- Needed: 200 a year, for the front of a trolley that runs along spinning frames.
- Job: holds a tipping lever that senses a fixed post at the end of the row.
- Datum: centre of the foot, on top of a 20 mm wide steel tube that lies across the trolley.
- Lever pivot: an M6 screw along the direction of travel, 192 mm up, with its nut at the rear.
- Lever stop: a 4 mm spring pin, 26 mm long, parallel to the pivot and 12 mm below it, standing 6 mm out in front.
- A spring collar slides over the post to 102 mm height; its window is 20.06 mm square with 2 mm corners.
- Load: 50 N sideways and 50 N rearward, 256 mm above the foot.
- The top gets a push-in plug that reaches 4.5 mm down.

The collar's window calls for a 20 mm square outside with 2 mm corners, which is ordinary frame tube. With a 1.2 mm wall and its rounded corners, its section modulus is about 506 mm³. Each 50 N push gives 50 × 256/506 = 25 MPa at the foot, so the worst corner sees about 50 MPa. S235 carries that easily and welds to the deck.

The post is sawn square at 200 mm. The pivot hole then ends 4.9 mm below the top, just clear of the plug's 4.5 mm.

Both holes go through front and rear walls. The pivot hole is 6.2 mm for the M6 screw. The 4 mm hole grips the spring pin in two walls 17.6 mm apart, which keeps it square when the lever strikes. A pin of 26 mm ends flush at the rear and leaves the 6 mm in front.

The part in CadQuery (millimetres):

```python
"""Feeler post."""

import cadquery as cq

PIVOT_HOLE = 6.2
PIN_D = 4
TUBE, WALL, TUBE_R = 20, 1.2, 2
DECK_TOP = 690
FEELER_POST_TOP = 890
FEELER_Z = 882
FEELER_STOP_R = 12

LENGTH = FEELER_POST_TOP - DECK_TOP


def cross_hole(d, z, reach=30):
    """A pin along x through both walls at height z."""
    return (
        cq.Workplane("YZ", origin=(0, 0, z))
        .circle(d / 2)
        .extrude(reach, both=True)
    )


bore = (
    cq.Workplane("XY")
    .rect(TUBE - 2 * WALL, TUBE - 2 * WALL)
    .extrude(LENGTH)
    .edges("|Z")
    .fillet(TUBE_R - WALL)
)

post = (
    cq.Workplane("XY")
    .rect(TUBE, TUBE)
    .extrude(LENGTH)
    .edges("|Z")
    .fillet(TUBE_R)
    .cut(bore)
    .cut(cross_hole(PIVOT_HOLE, FEELER_Z - DECK_TOP))
    .cut(cross_hole(PIN_D, FEELER_Z - FEELER_STOP_R - DECK_TOP))
)

result = post
```
